In a robot vacuum cleaner's wheel drive, this piece takes motion from a motor's worm and hands it to the gear on the axle. Heights are from the plane of the worm's axis.

- It turns on a fixed 3 mm hardened pin, between faces at -3.55 and 7.15.
- Worm: brass, single thread, module 0.8, 5.6 mm pitch diameter, 12 mm from the pin and square to it. The worm turns 23 times for one turn here. Its thread is already thinned for slant and backlash.
- Output gear: acetal, 29 straight teeth, module 0.9, shifted out by 0.145 module; 18 mm from the pin, from 2.3 to 6.6.
- Assembly: it is dropped onto the pin, high end first, with the output gear in place. The worm comes down after it, onto the low end.
- Stall loads: 25 N from the worm, 51 N at the output gear.
- Moulds cannot unscrew a part. 200,000 a year, greased.

One shot of nylon makes both sets of teeth, so they cannot slip on each other, and they run as true with each other as their cavities are in line in the mould. Nylon is tough and wears well on brass, which the worm's small contact on straight teeth needs.

The worm wheel has 23 teeth, 4.6 mm wide from -2.8 to 1.8, and stops 0.5 mm short of the output gear. The pinion has 10 teeth up to height 7. So few teeth are undercut unless shifted by about 1 - 10 × sin² 20° / 2 = 0.42 module; 0.4 nearly reaches that and also suits the 18 mm centres.

Both sets of teeth are pointed over their last 0.4 mm, on the sides from which their partners arrive.

The worm wheel is hollowed to a 1.6 mm web and a rim of about 1.9 mm, near the 2.2 mm under the pinion's roots, so that it shrinks evenly. The 3.1 mm bore is straight for 7.8 mm and then drafted.

The part in CadQuery (millimetres):

```python
"""Compound gear."""

import math
import cadquery as cq

DRAFT = 1
RIB_DRAFT = 0.6
ROOT_R = 0.4  # at the foot of ribs and bosses
LEAD_IN = 0.3
PRESSURE_ANGLE = 20
TOOTH_ROOT_R = 0.4  # times the module
TOOTH_LEAD_IN = 0.4  # the ends of teeth that slide into mesh are pointed by so much
WORM_MODULE = 0.8
WORM_WHEEL_TEETH = 23
WORM_WHEEL_Z = -2.8, 1.8
GEAR_MODULE = 0.9
PINION_TEETH = 10
PINION_SHIFT = 0.4
PINION_TOPPING = 0.1
BACKLASH = 0.14  # half off the pinion and half off the final gear
GEAR_WEB_T = 1.6
PINION_TOP = 7
COMPOUND_HUB_D = 6
COMPOUND_HUB_Z = -3.4
COMPOUND_RIM_D = 12.4
COMPOUND_BORE = 3.1
COMPOUND_LAND = 7.8  # the straight part of the bore, under a drafted mouth


def slope(degrees):
    return math.tan(math.radians(degrees))


def turned(corners):
    """A solid of revolution from corners (r, z)."""
    return cq.Workplane("XZ").polyline(corners).close().revolve(360, (0, 0), (0, 1))


def post(d, z0, z1, draft):
    """A drafted round boss or core pin, d across at z0, that widens towards z1."""
    wide = d / 2 + abs(z1 - z0) * slope(draft)
    return turned([(0, z0), (d / 2, z0), (wide, z1), (0, z1)])


def gear_outline(module, teeth, shift=0, thinning=0, topping=0):
    """Involute teeth with rounded roots, one of them on +x."""
    pressure, pitch_r, fillet_r = math.radians(PRESSURE_ANGLE), module * teeth / 2, TOOTH_ROOT_R * module
    base_r, tip_r, root_r = pitch_r * math.cos(pressure), pitch_r + module * (1 + shift) - topping, pitch_r - module * (1.25 - shift)
    thickness = module * (math.pi / 2 + 2 * shift * slope(PRESSURE_ANGLE)) - thinning

    def half_angle(r):
        roll = math.acos(min(base_r / r, 1))
        return thickness / (2 * pitch_r) + math.tan(pressure) - pressure - math.tan(roll) + roll

    def polar(r, angle):
        return r * math.cos(angle), r * math.sin(angle)

    # The root's radius runs into the involute, or into the radial flank under the base circle.
    centre_r = root_r + fillet_r
    foot_r, root_angle = math.sqrt(centre_r**2 - fillet_r**2), half_angle(base_r) + math.asin(fillet_r / centre_r)
    if foot_r > base_r:
        foot_r, root_angle = math.hypot(base_r, math.sqrt(centre_r**2 - base_r**2) - fillet_r), half_angle(centre_r) + fillet_r / base_r
    start_r = max(base_r, foot_r)
    radii = [start_r + (tip_r - start_r) * (k / 5) ** 1.6 for k in range(6)]

    outline = cq.Workplane("XY").moveTo(*polar(root_r, -root_angle))
    for tooth in range(teeth):
        middle = 2 * math.pi * tooth / teeth
        rising = [polar(r, middle - half_angle(r)) for r in radii]
        falling = [polar(r, middle + half_angle(r)) for r in reversed(radii)]
        outline = outline.radiusArc(polar(foot_r, middle - half_angle(foot_r)), fillet_r)
        if foot_r < base_r:
            outline = outline.lineTo(*rising[0])
        outline = outline.spline(rising).radiusArc(falling[0], -tip_r).spline(falling)
        if foot_r < base_r:
            outline = outline.lineTo(*polar(foot_r, middle + half_angle(foot_r)))
        outline = outline.radiusArc(polar(root_r, middle + root_angle), fillet_r)
        outline = outline.radiusArc(polar(root_r, middle + 2 * math.pi / teeth - root_angle), -root_r)
    return outline.wire().val()


def pointed_teeth(start, end, module, teeth, shift=0, thinning=0, topping=0):
    """A toothed wheel from z = start to end, where its teeth are pointed to slide into mesh."""
    shoulder = end - math.copysign(TOOTH_LEAD_IN, end - start)
    sections = [
        gear_outline(module, teeth, shift, thinning + less, topping + less).moved(cq.Location((0, 0, z)))
        for z, less in ((start, 0), (shoulder, 0), (end, TOOTH_LEAD_IN))
    ]
    return cq.Workplane(obj=cq.Solid.makeLoft(sections, True))


def compound_gear_bore():
    r, land = COMPOUND_BORE / 2, COMPOUND_HUB_Z + COMPOUND_LAND
    mouth_r = r + (PINION_TOP - LEAD_IN - land) * slope(RIB_DRAFT)
    return turned([(0, COMPOUND_HUB_Z), (r, COMPOUND_HUB_Z), (r, land), (mouth_r, PINION_TOP - LEAD_IN), (mouth_r + LEAD_IN, PINION_TOP), (0, PINION_TOP)])


def make_compound_gear():
    low, high = WORM_WHEEL_Z
    web = high - GEAR_WEB_T
    return (
        pointed_teeth(high, low, WORM_MODULE, WORM_WHEEL_TEETH)
        .cut(post(COMPOUND_RIM_D, web, low, 3))
        .union(post(COMPOUND_HUB_D, COMPOUND_HUB_Z, high, DRAFT))
        .edges(cq.selectors.BoxSelector((-1, -1, web - 0.01), (1, 1, web + 0.01)))
        .fillet(ROOT_R)
        .union(pointed_teeth(high, PINION_TOP, GEAR_MODULE, PINION_TEETH, PINION_SHIFT, BACKLASH / 2, PINION_TOPPING))
        .cut(compound_gear_bore())
    )


result = make_compound_gear()
```
